- Lets a fitter push a sliding drive plate toward a gear rack in small steps, keep it square, and back it up in service.
- Datum: middle of the plate's rear edge (y = 0, the rack lies toward +y); deck top is z = 0.
- The plate's edge is 300 mm long and stands from z = -2 to 20. The plate slides 4 mm either way.
- The deck has M10 threads at x = ±35, y = -22.5.
- At peak thrust the gear teeth push the plate back with 6.5 kN.
- Adjustment is by hand spanner, from behind.
- Made 40 times a year.

Two screws, set apart, can both push the plate and turn it square. The block is a 180 mm length of 25 x 25 mm S235 bar, sawn and drilled, with M10 threads through it at x = ±70. One turn moves the plate 1.5 mm.

The threads lie at z = 12, so the screws meet the plate's edge well within its height. The block's face stands 10 mm behind the plate, which leaves 6 mm when the plate is fully back.

Two upright 11 mm holes at x = ±35 take the screws into the deck. At 28 kN of preload each and 0.15 friction they hold 8.4 kN, against 6.5 kN from the teeth. The bar's ends bend about those holes: 3,250 N × 35 mm / 2,380 mm³ = 48 MPa.

The model, in CadQuery:

```python
"""Push block. The origin is the middle of its underside, on the deck, 22.5 mm behind the plate's rear edge."""

import cadquery as cq

CLEAR = {4: 4.5, 6: 6.6, 8: 9, 10: 11, 12: 13.5, 16: 17.5}  # ISO 273 clearance holes
PUSH_L = 180
PUSH_W = 25
PUSH_H = 25
PUSH_X = 70
PUSH_FIX_X = 35
PUSH_Z = 12

block = (
    cq.Workplane("XY")
    .box(PUSH_L, PUSH_W, PUSH_H, centered=(True, True, False))
    .faces(">Z")
    .workplane(origin=(0, 0, 0))
    .pushPoints([(s * PUSH_FIX_X, 0) for s in (1, -1)])
    .hole(CLEAR[10])
    .faces("<Y")
    .workplane(origin=(0, 0, PUSH_Z))
    .pushPoints([(s * PUSH_X, 0) for s in (1, -1)])
    .hole(10)
)

result = block
```
